A carrying handle sits on top of an underwater vehicle's foam-filled float, but its load must go to a metal rail below. At the front screw this part bridges the distance. Counting up from the rail's top face, which is 12 mm wide, the float's underside lies at 4.5 mm and must be held up at that height; a hole of 10.5 mm leads through the float; and the handle has a socket of 10.2 mm whose bottom is at 56.5. An M5 screw runs through everything into the rail and clamps with about 1 kN. A lift of 250 N may come on this one screw. It sits in sea water, and 50 are made a year.

The screw has to be tightened firmly without crushing foam, so a metal sleeve carries the clamping force from handle to rail. Turned from 6061 bar and anodised, it is 56.5 mm long, 10 in diameter and bored 5.5.

That leaves 55 mm² of section, and 1 kN makes 18 MPa. A lift of 250 N takes at most a quarter of the clamping force away, so the joint stays closed.

At the foot I leave a flange of 16 mm, 4.4 high. The float can't slip over it through a 10.5 hole and rests there, 0.1 mm below its nominal place. The flange also gives the sleeve a broad foot across the whole width of the rail. The upper end is chamfered 0.5 mm to find the handle's socket.

The part in build123d (millimetres):

```python
"""Bow spacer."""

from build123d import *

CLEAR = {2: 2.4, 2.2: 2.6, 2.5: 2.9, 2.9: 3.4, 3: 3.4, 4: 4.5, 5: 5.5, 6: 6.6, 12: 13.5}
LEAD_IN = 0.5
RAIL_H = 10
RAIL_Z = 171
FLOAT_Z = 204
CHANNEL_H = 25
HANDLE_SCREWS = ((-60, 3), (60, 3), (140, 8.5))
SPACER_D = 10
SPACER_FLANGE_D = 16
SPACER_FLANGE_T = 4.4


def turned(profile):
    """The half section of a round piece, from its corners (r, z)."""
    with BuildSketch(Plane.XZ) as section:
        Polygon(*profile, align=None)
    return section.sketch


def spacer_profile(top):
    length, r = FLOAT_Z + CHANNEL_H + top - RAIL_Z - RAIL_H, SPACER_D / 2
    return [(r - LEAD_IN, length), (r, length - LEAD_IN), (r, SPACER_FLANGE_T), (SPACER_FLANGE_D / 2, SPACER_FLANGE_T), (SPACER_FLANGE_D / 2, 0)]


top = HANDLE_SCREWS[2][1]

with BuildPart() as spacer:
    outside = spacer_profile(top)
    revolve(turned([*outside, (CLEAR[5] / 2, 0), (CLEAR[5] / 2, outside[0][1])]))

result = spacer.part
```
